The rotating head of a wafer robot hangs on one bearing; this part joins bearing, head and drive pulley. Datum: turning axis, z = 0 on the bearing's lower face.

- Bearing: crossed roller, 70 x 100 x 13. Its inner ring may be backed up to 80 diameter and must be clamped.
- Turntable above: underside at z = 19, with a centring recess 80 wide and 2 deep.
- Pulley below: top face at z = 0 against the inner ring, with a centring recess 68 wide and 3.2 deep.
- Turntable and pulley each bring six M5 screws on a 60 circle. The angle between the two sets is free.
- A fixed ring of 92 bore surrounds the space above the bearing.
- A bundle of lines 47 across, twisting with the head, passes through the middle.
- Loads: 30 N m tilting, 15 N m drive, 3.3 kN sideways at the end stop.
- 200 a year.

Between a 47 mm bundle and a 70 mm bearing little wall is left, and it must hold threads from both ends. I bore it 50, which leaves 10 mm under the bearing seat. M5 on the 60 circle then keeps 2.5 mm of metal on each side there, and 1.5 mm outside it in the pulley's spigot.

Stainless 303 suits this thin ring: it holds threads better than aluminium and needs no coating that would alter the seat. It is turned from hollow bar, bearing seat and flange in one chucking so that they run true to each other.

The part is 24 long. A 3 mm nose centres the pulley, the 70 seat carries the ring, and an 80 flange backs it and enters the turntable's recess. That spigot takes the sideways blow if the screws' friction gives way. The nose ends 0.2 short of the pulley's recess, so the pulley's screws clamp the ring.

Each thread is drilled over 13 deep. Opposite each other they would meet, so the two sets are turned by 30°.

CAD program (build123d, mm):

```python
"""Turn spindle. Here z = 0 is the nose's lower end, 3 below the bearing's lower face."""

import math
from typing import NamedTuple
from build123d import *

FIT, EDGE = 0.04, 0.5              # play of a pilot, off the shaft; lead-in and edge chamfer
PITCH = {2.5: 0.45, 3: 0.5, 4: 0.7, 5: 0.8, 8: 1.25}
CLEARANCE = {2.5: 2.9, 3: 3.4, 4: 4.5, 5: 5.5}        # ISO 273 medium
COUNTERBORE = {3: 6, 4: 8, 5: 9.5}
SINK, POINT = 2.24, 140            # ISO 10642 head, in diameters; drill point
BELT_PITCH = 3
PITCH_LINE = 0.38
GROOVE_D, GROOVE_DEPTH, TIP_R = 1.75, 1.14, 0.35      # the 3GT groove
RIM_H = 2
TURN_BEARING, TURN_SHOULDER = (70, 100, 13), (80, 92)          # crossed roller bearing 7013
SPINDLE_BORE, SPINDLE_CIRCLE, SPINDLE_FLANGE, SPINDLE_PILOT = 50, 30, 8, 3
DOWN, UP = (0, 0, -1), (0, 0, 1)


def polar(r, angle, centre=(0, 0)):
    return centre[0] + r * math.cos(math.radians(angle)), centre[1] + r * math.sin(math.radians(angle))


def ring(r, count, start=0, centre=(0, 0)):
    return [polar(r, start + k * 360 / count, centre) for k in range(count)]


def tip_d(teeth):
    return round(teeth * BELT_PITCH / math.pi - 2 * PITCH_LINE, 2)


def rim_d(teeth):
    return round(tip_d(teeth) + 2 * RIM_H)


class Bore(NamedTuple):
    kind: str
    d: float
    at: tuple
    way: tuple
    depth: float
    through: bool = True
    sink: float = 0
    pitch: float = 0

    @property
    def drill_d(self):
        if self.kind == "tapped":
            return round(self.d - self.pitch, 2 if self.d < 3 else 1)
        return CLEARANCE[self.d] if self.kind in ("clear", "counterbored", "countersunk") else self.d

    @property
    def drill_depth(self):
        return self.depth + (0 if self.through else {"tapped": 3 * self.pitch, "reamed": 1}.get(self.kind, 0))

    def section(self):
        """Radius and depth, from the mouth inward."""
        r, end = self.drill_d / 2, self.drill_depth + 0.5 * self.through
        mouth = {"tapped": [(self.d / 2, 0), (self.d / 2, end)] if self.through else [(self.d / 2, 0), (self.d / 2, self.depth), (r, self.depth), (r, end)],
                 "counterbored": [(COUNTERBORE.get(self.d, 0) / 2, 0), (COUNTERBORE.get(self.d, 0) / 2, self.sink), (r, self.sink), (r, end)],
                 "countersunk": [(SINK * self.d / 2, 0), (r, SINK * self.d / 2 - r), (r, end)],
                 **dict.fromkeys(("seat", "eased"), [(r + EDGE, 0), (r, EDGE), (r, end)])}.get(self.kind, [(r, 0), (r, end)])
        point = 0 if self.through or self.kind in ("seat", "flat") else r / math.tan(math.radians(POINT / 2))
        return [(0, 0), *mouth, (0, end + point)]


def down(z, points):
    return [((x, y, z), DOWN) for x, y in points]


def up(z, points):
    return [((x, y, z), UP) for x, y in points]


def bores(kind, d, mouths, depth, through=True, sink=0, pitch=None):
    return [Bore(kind, d, at, way, depth, through, sink, (pitch or PITCH[d]) if kind == "tapped" else 0) for at, way in mouths]


def blind(kind, d, mouths, depth):
    return bores(kind, d, mouths, depth, through=False)


def drill(holes):
    cutters = [Plane(h.at, z_dir=h.way) * Solid.revolve(Face(Wire.make_polygon([(r, 0, t) for r, t in h.section()])), 360, Axis.Z) for h in holes]
    add(cutters, mode=Mode.SUBTRACT)


def layer(sketch, z0, z1, mode=Mode.ADD):
    extrude(Pos(0, 0, z0) * sketch, amount=z1 - z0, dir=UP, mode=mode)


def remove(sketch, z0, z1):
    layer(sketch, z0, z1, Mode.SUBTRACT)


def figure(points):
    turn = sum(a[0] * b[1] - a[1] * b[0] for a, b in zip(points, [*points[1:], points[0]]))
    with BuildSketch(mode=Mode.PRIVATE) as sketch:
        Polygon(*(points if turn > 0 else points[::-1]), align=None)
    return sketch.sketch


def profile(outside, inside=()):
    """Half section of a turned piece from its steps (diameter, z at which it ends); every outer corner is chamfered."""
    stairs = lambda steps: [(d / 2, z) for (d, z1), z0 in zip(steps, [0, *(s[1] for s in steps)]) for z in (z0, z1)]
    corners, points = stairs(outside) + stairs(inside or [(0, outside[-1][1])])[::-1], []
    for before, here, after in zip(corners[-1:] + corners, corners, corners[1:] + corners[:1]):
        a, b = Vector(before) - Vector(here), Vector(after) - Vector(here)
        c = min(EDGE, math.floor(4 * min(a.length, b.length)) / 10)
        broken = here[0] > 0 and a.cross(b).Z < 0 and c >= 0.2
        points += [tuple(Vector(here) + v.normalized() * c)[:2] for v in (a, b)] if broken else [here]
    return points


def turned(section, mode=Mode.ADD):
    revolve(Plane.XZ * figure(section), Axis.Z, mode=mode)


def groove_r(teeth):
    return tip_d(teeth) / 2 - GROOVE_DEPTH + GROOVE_D / 2


def tip_angle(teeth):
    """From the middle of a groove to the centre of the tip's radius beside it."""
    a, b, c = groove_r(teeth), tip_d(teeth) / 2 - TIP_R, GROOVE_D / 2 + TIP_R
    return math.degrees(math.acos((a * a + b * b - c * c) / (2 * a * b)))


def cut_teeth(teeth, z0, width):
    """Takes a blank of the rim's diameter down to the toothed outline: round grooves between rounded tips."""
    r, angle, pitch = tip_d(teeth) / 2, tip_angle(teeth), 360 / teeth
    groove, corner, tip = Vector(groove_r(teeth), 0), Vector(polar(r - TIP_R, angle)), Vector(polar(r, angle))
    flank = corner + (groove - corner).normalized() * TIP_R
    shoulder = corner + (flank + tip - 2 * corner).normalized() * TIP_R
    other = lambda p: Vector(p.X, -p.Y)
    tooth = [(other(tip), other(shoulder), other(flank)), (other(flank), (r - GROOVE_DEPTH, 0), flank), (flank, shoulder, tip), (tip, polar(r, pitch / 2), polar(r, pitch - angle))]
    outline = Wire([Edge.make_three_point_arc(*(Vector(p).rotate(Axis.Z, k * pitch) for p in arc)) for k in range(teeth) for arc in tooth])
    remove(Face(Wire.make_circle(rim_d(teeth) / 2 + 1), [outline]), z0, z0 + width)


SPINDLE_L, SPINDLE_NOSE = SPINDLE_PILOT + TURN_BEARING[2] + SPINDLE_FLANGE, TURN_BEARING[0] - 2
SPINDLE = profile([(SPINDLE_NOSE - FIT, SPINDLE_PILOT + 0.5), (TURN_BEARING[0], SPINDLE_L - SPINDLE_FLANGE), (TURN_SHOULDER[0] - FIT, SPINDLE_L)], [(SPINDLE_BORE, SPINDLE_L)])
SPINDLE_HOLES = [*blind("tapped", 5, down(SPINDLE_L, ring(SPINDLE_CIRCLE, 6)), 11), *blind("tapped", 5, up(0, ring(SPINDLE_CIRCLE, 6, 30)), 11)]
section = SPINDLE
holes = SPINDLE_HOLES
teeth = None

with BuildPart() as part:
    turned(section)
    if teeth:
        cut_teeth(*teeth)
    if holes:
        drill(holes)

result = part.part
```
